One of the M6 cap screws that hold an outdoor charger to its wall bracket must be barred by the owner's padlock, whose shackle is 6 mm thick. The screw's head is 10 mm across and 6 mm high, takes a 5 mm hexagon key, and clamps this part against a flat round seat 16.4 mm across. From the screw's axis the wall is 13 mm away on one side and the charger's back 15 mm on the other. It lives in rain and sun; 20,000 a year.

The padlock has to stand between the key and the screw, so the screw's head sits at the bottom of a tube and the shackle crosses above it. Everything is round except one cross hole: turn it from 6061 bar, drill it and anodise it against the weather.

The tube is 15 mm across, narrowed to 11 mm at its foot, which fits the seat and leaves 5.5 mm to the wall. Its 11 mm bore clears the head, and a 4 mm floor with a 6.6 mm hole takes the clamping force. The head ends 10 mm above the foot. The 8 mm cross hole starts at 11.5 mm, so the shackle passes freely.

With a 6 mm shackle in place, at most 3.5 mm of the bore stays open beside it, too little for a 5 mm key. The sleeve is 22 mm long, which leaves 2.5 mm of metal beyond the hole.

CAD program (CadQuery, mm):

```python
"""Lock sleeve. A padlock through the cross hole bars the key from the screw inside."""

import cadquery as cq

SLEEVE_D, SLEEVE_L, SLEEVE_BORE, SLEEVE_HOLE, SLEEVE_FLOOR, SLEEVE_NECK, SHACKLE_D, SHACKLE_Z = 15, 22, 11, 6.6, 4, (11, 2), 8, 15.5


def turned(points):
    """Points (r, z), revolved about z."""
    return cq.Workplane("XZ").polyline(points).close().revolve(360, (0, 0, 0), (0, 1, 0))


r, bore, neck = SLEEVE_D / 2, SLEEVE_BORE / 2, SLEEVE_NECK[0] / 2
sleeve = turned([(SLEEVE_HOLE / 2, 0), (neck, 0), (neck, SLEEVE_NECK[1]), (r, SLEEVE_NECK[1]), (r, SLEEVE_L - 0.5), (r - 0.5, SLEEVE_L), (bore, SLEEVE_L), (bore, SLEEVE_FLOOR), (SLEEVE_HOLE / 2, SLEEVE_FLOOR)])
sleeve = sleeve.cut(
    cq.Workplane("YZ", origin=(0, 0, SHACKLE_Z)).circle(SHACKLE_D / 2).extrude(SLEEVE_D, both=True)
)

result = sleeve
```
